- Job: carries a solar-panel cleaning robot past the end of a module row, so that its brush reaches the last edge. One rail continues the module's upper frame side, one the lower.
- Datum: the module's end edge, measured outward.
- Module frame: 40 mm deep. The rail's top, outer side and underside continue it flush. It must not touch the frame; a gap up to 20 mm is allowed.
- Wheels: a 50 mm wide tyre on top, 90 N, as far as 140 mm out. A guide wheel on the outer side, up to 140 N.
- Wind can lift the robot's hook against the underside with 520 N, up to 85 mm out.
- An end stop is screwed on from below with two M6 at 129 and 180 mm, 20 mm in from the outer side.
- An aluminium support is welded underneath, from 0 to 100 mm.
- Outdoors, unattended for years.
- 600 a year.

The rail has to match a 40 mm deep frame on three faces, so standard 40 x 40 x 3 mm box tube does it with one saw cut at each end. It is 6063 aluminium, which welds to the support and needs no coating outdoors.

It starts 5 mm from the module and ends at 190 mm, 50 mm past the last wheel contact and 10 mm past the outer screw.

Strength is ample: 520 N x 85 mm over a section modulus of 5,100 mm³ is 9 MPa. The 3 mm wall is there for the weld and the screws. A thread cut in 3 mm of aluminium would strip after a few refits, so the lower wall takes two M6 blind rivet nuts in 9 mm holes. These are countersunk to 12 mm, which uses 1.5 mm of the wall and leaves the underside flush for the stop.

CAD program (CadQuery, mm):

```python
"""Bay rail."""

import cadquery as cq

MODULE_H = 40
MODULE_X = -95
RUN_OFF = 190
TRACK_W, TRACK_WALL, TRACK_GAP = 40, 3, 5
RIVET_NUT_D = 9
RIVET_NUT_HEAD = 12
STOP_SCREW_X = (224, 275)


def box_tube(high, x0, x1):
    """Lies on z = 0."""
    return (
        cq.Workplane("YZ", origin=(x0, 0, high / 2))
        .rect(TRACK_W, high)
        .rect(TRACK_W - 2 * TRACK_WALL, high - 2 * TRACK_WALL)
        .extrude(x1 - x0)
    )


def stop_holes(length):
    return [length - (RUN_OFF - MODULE_X - x) for x in STOP_SCREW_X]


length = RUN_OFF
underside = cq.Plane(origin=(0, 0, 0), xDir=(1, 0, 0), normal=(0, 0, -1))

rail = (
    box_tube(MODULE_H, TRACK_GAP, length)
    .copyWorkplane(cq.Workplane(underside))
    .pushPoints([(x, 0) for x in stop_holes(length)])
    .cskHole(RIVET_NUT_D, RIVET_NUT_HEAD, 90, depth=2 * TRACK_WALL)
)

result = rail
```
